Every servo motor must carry its ratings and serial number for its whole life. They go on one side of a painted aluminium housing.

- The flat there is 58 mm wide across the motor and about 110 mm long.
- The printed data need a clear field of 30 x 17 mm, the long side along the motor.
- The housing is hosed down daily, sees oil mist and may reach 80 °C.
- The wall behind the flat is 5 mm thick and seals the winding, so it may not be drilled.
- 10,000 a year.

The wall may not be drilled, so rivets are out and the label has to stick. I use self-adhesive polyester film, 0.2 mm thick, which stands water, oil and 80 °C. A metal plate would need the same adhesive and gain nothing here.

The size is 35.5 x 20.5 mm. Round the 30 x 17 mm field that leaves 2.75 mm at the ends and 1.75 mm along the sides, as a margin for print position and for adhesive at the edge. One corner is cut off by 3 mm; the cut still passes about 1 mm outside the field. All corners have a 0.5 mm radius, because a sharp tip of film is where a water jet starts to lift it. A steel-rule die cuts this outline in one stroke.

The part in FreeCAD (millimetres):

```python
"""Rating label."""

import FreeCAD as App
import Part
from FreeCAD import Vector

LABEL = (35.5, 20.5, 0.2)
LABEL_CUT = 3

w, h = LABEL[0] / 2, LABEL[1] / 2
points = [(-w, -h), (w - LABEL_CUT, -h), (w, LABEL_CUT - h), (w, h), (-w, h)]
outline = Part.makePolygon([Vector(x, y, 0) for x, y in points + points[:1]])
label = Part.Face(outline).extrude(Vector(0, 0, LABEL[2]))

# Upright corner edges
corners = [e for e in label.Edges if abs(e.CenterOfMass.z - LABEL[2] / 2) < 1e-4]
label = label.makeFillet(0.5, corners)

result = label
Part.show(result)
```
